- Holds an adjustable M8 stop screw upright on the foot of a steel frame, where a shaft's cam lands on the screw's head.
- Stands on a 6 mm S235 foot, centred over a plain 9 mm hole, and becomes part of the painted frame.
- An M8 lock nut, 13 mm across flats and 15 mm across corners, is tightened on its top face.
- Measured from the foot's top, the screw's head starts 31.7 mm up; the nut, 6.8 mm high, and some setting travel must fit below it.
- Load: 115 N m on the shaft at 38 mm from its axis, so 3.0 kN straight down the screw.
- Indoors; set once and locked.
- Two per switch, 600 a year.

A 6 mm foot gives an M8 screw less thread than a standard nut, so the thread goes into a separate boss, welded on. S235 welds to the foot without trouble. It is turned from bar with its core hole and tapped after welding, since the heat would distort a finished thread.

The height is 8 mm: one full diameter of thread, and it still leaves 17 mm between nut and screw head for setting.

The 16 mm outside gives the lock nut's 15 mm corners a full seat. The stop load presses the boss onto the foot: 3.0 kN over the ring between 16 and 9 mm is about 22 MPa, so the weld only has to keep it in place.

The part in build123d (millimetres):

```python
"""Stop boss."""

from build123d import *

stop_thread = 8
boss_d = 16
boss_height = 8
ON = (Align.CENTER, Align.CENTER, Align.MIN)
outside = boss_d
bore = stop_thread
length = boss_height
edge = 0

with BuildPart() as ring:
    Cylinder(outside / 2, length, align=ON)
    Hole(bore / 2)
    if edge:
        chamfer(ring.edges().filter_by(GeomType.CIRCLE), edge)

result = ring.part
```
